Job: keep the windings of an eight-pole stator off its iron at the rear, and carry a small wiring board. Heights are from the stator's rear face, angles from the lead exit.

Poles are 6 wide, at 0° and every 45°. The slots between them run from a flat 18.8 from the axis out to yoke flats at 24.9, with 2 mm mouths for the winding needle. The stack is 55.5 long; its front half is lined from the other end. Coils are wound in place from radius 20 to 23.6, with heads 2.8 high.

The board is 0.8 thick, spans ±75°, and needs its underside at 7.9. It has notches 3.2 wide at ±45°. Four leads pass under it at 0°, two on two, 3.2 wide and 3.2 high in all. They leave through a bush in the end cap, centred at 6.3; its lip is 7.6 wide and reaches in to 25.2 from the axis. The end cap's wall is an octagon, 26.3 and 25.7 to its flats, closing 2°; its centre boss reaches radius 17.8. Up to 130 °C; 10,000 yearly.

Glass-filled PA6 stands the heat and flows into eight thin liners. They are 1 mm thick with 0.05 play in the slots. At 27.5 long they stop just short of mid-stack, so they can't collide with the front ones. Draft is 0.5°, inside and out, which keeps the wall even.

A 1 mm flange seats on the stack. Outside the coils stands a rim 4.5 high; inside, a 1.2 mm fence over each pole keeps the wire off the bore. Each slot stays open at its mouth for the needle.

Within ±75° the rim rises to 7.9 and becomes the board's stand, so no separate posts are needed. A 10 mm gate at 0° lets the leads through. Lugs 2.4 wide and 1.2 high at ±45° enter the board's notches and locate it.

The part in CadQuery (millimetres):

```python
"""Rear slot insulator. On either side of the leads its rim rises to a stand for the junction board, with a lug that locates it.

z = 0 is the stator's rear face; the leads leave toward -X, which is the brief's 0°.
"""

import math
import cadquery as cq

FRAME = 56.4
BUSH_Z = 6.3  # behind the stack
POLES = 8
HALF_POLE = 180 / POLES
POLE_W = 6  # carries 1.4 T at the rated current
SHOE_BACK, YOKE_IN = 18.8, 24.9  # a winding slot lies between these
MOUTH_W = 2  # passes the winding needle
LINER_T, LINER_PLAY, LINER_L, LINER_DRAFT = 1, 0.05, 27.5, 0.5
LINER_FLAT, LINER_HOLE = 25.1, 36
RIM_T, RIM_H, RIM_DRAFT = 1.2, 4.5, 0.5
LUG_W, LUG_H = 2.4, 1.2
GUARD = [(19.9, 3.4), (18.9, 5.8), (17.7, 5.8), (18.7, 3.4)]  # half of the fence that keeps a coil off the bore
JUNCTION_SPAN = 75
LEAD_GATE = 10  # between the two stands that carry the board
PHASE_WIRE = 1.6
JUNCTION_H = BUSH_Z + PHASE_WIRE  # the leads lie under the board, two on two, in line with the bush


def tan(degrees):
    return math.tan(math.radians(degrees))


def turned(point, degrees):
    a = math.radians(degrees)
    return (point[0] * math.cos(a) - point[1] * math.sin(a), point[0] * math.sin(a) + point[1] * math.cos(a))


def both_sides(half):
    """A closed outline from its half on +Y."""
    return half + [(x, -y) for x, y in reversed(half) if y]


def octagon(flat, z=0):
    corner = (flat, flat * tan(22.5))
    return cq.Workplane("XY", origin=(0, 0, z)).polyline([turned(corner, 45 * k) for k in range(8)]).close()


def ring(points, start=0, z=0):
    """An outline about +X, repeated for every pole."""
    outline = cq.Workplane("XY", origin=(0, 0, z))
    for k in range(POLES):
        outline = outline.polyline([turned(p, start + 2 * HALF_POLE * k) for p in points]).close()
    return outline


def slot_corners(inset=0):
    """A winding slot about +X, between the flanks of two poles."""
    back, flank, yoke = SHOE_BACK + inset, POLE_W / 2 + inset, YOKE_IN - inset
    cos = math.cos(math.radians(HALF_POLE))
    return both_sides([(yoke / cos, 0), turned((yoke, -flank), HALF_POLE), (back, back * tan(HALF_POLE) - flank / cos)])


def slots(inset=0, z=0):
    return ring(slot_corners(inset), HALF_POLE, z)


def liner_bodies():
    """The outside of an insulator's eight slot liners, below its seat at z = 0."""
    return slots(LINER_PLAY).extrude(-LINER_L, taper=LINER_DRAFT)


def insulator_rim(high):
    """The flange that seats on the stack, with a rim round the coils' heads."""
    # the pocket is drawn at its wide top and narrows down to the flange
    pocket = octagon(LINER_FLAT - RIM_T + high * tan(RIM_DRAFT), LINER_T + high).extrude(-high, taper=RIM_DRAFT)
    return octagon(LINER_FLAT).extrude(high, taper=RIM_DRAFT).cut(pocket)


def slot_insulator(rim):
    lean = tan(LINER_DRAFT)
    through = LINER_L + 2 * LINER_T  # from the flange's face to past the liners' ends
    guards = ring(both_sides(GUARD), z=LINER_T).extrude(RIM_H - LINER_T, taper=RIM_DRAFT)
    hole = cq.Workplane("XY").circle(LINER_HOLE / 2).extrude(LINER_T)
    inside = slots(LINER_PLAY + LINER_T - LINER_T * lean, LINER_T).extrude(-through, taper=LINER_DRAFT)
    mouths = (  # the needle's way into each slot
        cq.Workplane("XY", origin=(0, 0, LINER_T))
        .polarArray(SHOE_BACK, HALF_POLE, 360, POLES)
        .rect(4, MOUTH_W + 2 * (LINER_L + LINER_T) * lean)
        .extrude(-through, taper=LINER_DRAFT)
    )
    return rim.union(guards).cut(hole).union(liner_bodies()).cut(inside).cut(mouths)


def junction_stands():
    """The room for the two stands, one on either side of the lead gate."""
    reach = 0.75 * FRAME
    gate = LEAD_GATE / 2
    return (
        cq.Workplane("XY", origin=(0, 0, RIM_H))
        .polyline([
            (-gate / tan(JUNCTION_SPAN), gate),
            turned((-reach, 0), -JUNCTION_SPAN),
            turned((-reach, 0), -JUNCTION_SPAN / 2),
            (-reach, gate),
        ])
        .close()
        .extrude(JUNCTION_H, taper=RIM_DRAFT)
        .mirror("XZ", union=True)
    )


above_lugs = (
    cq.Workplane("XY", origin=(0, 0, JUNCTION_H))
    .rect(FRAME, FRAME)
    .polarArray(LINER_FLAT - RIM_T / 2, 45, 360, 4)
    .rect(3 * RIM_T, LUG_W)
    .extrude(LUG_H)
)
rim_room = (
    cq.Workplane("XY")
    .box(2 * FRAME, 2 * FRAME, RIM_H, centered=(True, True, False))
    .union(junction_stands())
)
rim = insulator_rim(JUNCTION_H + LUG_H).cut(above_lugs).intersect(rim_room)

result = slot_insulator(rim)
```
